Design the piece that joins the last pipe elbow of a water cannon to its screw-on nozzle. Positions run with the water, from the nozzle barrel's rear face.

- Elbow: stainless tube, 63.5 × 2 mm, ending at −104.5 mm.
- Motor plate: stainless, 6 mm thick, 62.3 mm hole, rear face at −11 mm. It brings up to 20 N m of drive torque.
- Barrel: G2 internal thread from 0 to 17 mm, then a wider relief, and from 22 mm a 54 mm bore for an O-ring seal.
- A flow straightener, 54 mm across with a 44 mm waterway, has its rear face at 31 mm. This piece must clamp it against the barrel's shoulder.
- Water: 9.5 L/s at 8 bar, tested at 12 bar. Recoil: 400 N towards the elbow.
- Outdoors, with pond water.
- Six a year.

The elbow is stainless and has to be joined for good, so I turn this piece from 304 hollow bar and weld it on. The tube part is 63.5 mm outside with a 4 mm wall. Over the last 8 mm the bore opens from 55.5 to 59.5 mm, so both weld edges are 2 mm thick.

A 70 mm shoulder at −11 mm takes the motor plate, which sits on a 62 mm seat as long as the plate is thick. The seat is round and has 0.3 mm of play, so the plate is welded to the shoulder's rim, and the weld takes the 20 N m. Then come a relief and the G2 thread, from 3 to 17 mm.

The nose, 53.9 mm across, ends at 31 mm and clamps the straightener. It has a groove 2 mm deep for a 2.5 mm O-ring, so the thread needn't seal. But it must lock: the drive's 20 N m comes back through the barrel, and one way it unscrews the nozzle. So the thread is put together with locking thread sealant. Under the groove 3 mm of wall remain.

Inside, a 20 mm long cone leads from 55.5 to 44 mm, where the water runs at 9.5 L/s / 1,520 mm² = 6.2 m/s. No step meets the flow at the straightener.

The model, in CadQuery:

```python
"""Outlet spigot. Leads from the elbow to the barrel's G2 thread."""

import cadquery as cq

G2 = 59.6
GROOVE_W = 3.3
GROOVE_DEEP = 2
CHAIN_Z = 132
ARM_T = 6
SEAT_Z = 109
PINION_Z = CHAIN_Z - SEAT_Z
LOOP_D = 63.5
LOOP_WALL = 2
ELBOW_R = 63.5
BARREL_AT = 168
BARREL_D = 70
SPIGOT_SEAT = 62
SPIGOT_THREAD_TO = 17
SPIGOT_SEAL_Z = 24
SPIDER_D = 54
SPIDER_Z = 31
FLOW_BORE = 44
PATTERN_Z = 12


def groove(d, z, width=GROOVE_W, deep=GROOVE_DEEP, on=None):
    """The corners of a groove from z upward, in a shaft for a bore of d."""
    return [(on or d, z), (d - 2 * deep, z), (d - 2 * deep, z + width), (on or d, z + width)]


NOZZLE_PLATE_Z = PATTERN_Z - PINION_Z

start, nose, plate = ELBOW_R - BARREL_AT, SPIDER_D - 0.1, NOZZLE_PLATE_Z

# (diameter, z) corners of half the section
profile = [
    (LOOP_D - 2 * LOOP_WALL, start),
    (LOOP_D, start),
    (LOOP_D, plate - 8),
    (BARREL_D, plate - 5),
    (BARREL_D, plate),
    (SPIGOT_SEAT, plate),
    (SPIGOT_SEAT, plate + ARM_T),
    (G2 - 3.6, plate + ARM_T),
    (G2 - 3.6, 3),
    (G2, 3),
    (G2, SPIGOT_THREAD_TO - 1.5),
    (G2 - 2 * 1.5, SPIGOT_THREAD_TO),
    (nose, SPIGOT_THREAD_TO),
    *groove(SPIDER_D, SPIGOT_SEAL_Z, on=nose),
    (nose, SPIDER_Z - 1),
    (nose - 2 * 1, SPIDER_Z),
    (FLOW_BORE, SPIDER_Z),
    (FLOW_BORE, plate - 10),
    (LOOP_D - 8, plate - 30),
    (LOOP_D - 8, start + 8),
]

spigot = (
    cq.Workplane("XZ")
    .polyline([(d / 2, z) for d, z in profile])
    .close()
    .revolve(360, (0, 0, 0), (0, 1, 0))
)

result = spigot
```
